A 35 g optical sensor must look straight down from under a spraying quadcopter, and needs a steady support below the frame, 4,000 times a year. With x forward and z up from the ground under the aircraft's centre, the frame's underside lies at z 222.5, with M4 screws coming down at x 119, y -3 and -17; the sensor's flat back stands at x 103, with M3 threads at y -10, z 132 and 151. Between y -26 and 6, pumps behind x 90 and a cover ahead of x 136 bound the space, spray reaches it, and the two-bladed rotors shake the frame at up to 107 Hz.

The weight is trifling; vibration decides this part. If the hanger resonates with the blades, the sensor's picture blurs. An angle is the simplest shape: a 28 mm flange under the frame and a leg 30 mm wide down to the sensor. I laser-cut and fold it from 5052-H32.

Thickness sets the frequency. The sensor's centre hangs about 77 mm below the flange, and the leg stands 18 mm from the screws. As a bent beam in 4 mm sheet that gives about 43 N/mm, and with 42 g of moving mass about 160 Hz. In 3 mm it would fall to about 107 Hz, right on the rotors' peak. So it is 4 mm, with a 5 mm inside bend.

The flange has 5.4 mm holes for clinch nuts, since the screws come from above. The sensor's own screws pass 3.4 mm holes from behind.

CAD program (CadQuery, mm):

```python
"""Sensor hanger."""

import cadquery as cq

ARM_Z = 252
PLATE_T = 2.5
FRAME_GAP = 54
FLOOR_Z = ARM_Z - FRAME_GAP / 2
BELLY_Z = FLOOR_Z - PLATE_T
CLEAR = {2.9: 3.4, 3: 3.4, 4: 4.5, 4.2: 4.5, 5: 5.5, 6: 6.6}  # ISO 273 clearance holes
CLINCH_HOLE = 5.4
SENSOR_X = 99
SENSOR_Y = -10
SENSOR_Z = (123, 160)
SENSOR_SCREWS, HANGER_SCREWS, HANGER_W, HANGER_FLANGE = [(SENSOR_Y, 132), (SENSOR_Y, 151)], [(119, SENSOR_Y + 7), (119, SENSOR_Y - 7)], 30, 28
HANGER_T, HANGER_R = 4, 5

x, t = SENSOR_X, HANGER_T
part = (
    cq.Workplane("XZ", origin=(0, SENSOR_Y, 0))
    .moveTo(x, SENSOR_Z[0] + 2)
    .hLineTo(x + t)
    .vLineTo(BELLY_Z - t - HANGER_R)
    .tangentArcPoint((x + t + HANGER_R, BELLY_Z - t), relative=False)
    .hLineTo(x + HANGER_FLANGE)
    .vLineTo(BELLY_Z)
    .hLineTo(x + t + HANGER_R)
    .tangentArcPoint((x, BELLY_Z - t - HANGER_R), relative=False)
    .close()
    .extrude(HANGER_W / 2, both=True)
)
clinch_holes = (
    cq.Workplane("XY")
    .workplane(offset=BELLY_Z - t)
    .pushPoints(HANGER_SCREWS)
    .circle(CLINCH_HOLE / 2)
    .extrude(t)
)
sensor_holes = (
    cq.Workplane("YZ")
    .workplane(offset=x)
    .pushPoints(SENSOR_SCREWS)
    .circle(CLEAR[3] / 2)
    .extrude(t)
)

result = part.cut(clinch_holes).cut(sensor_holes)
```
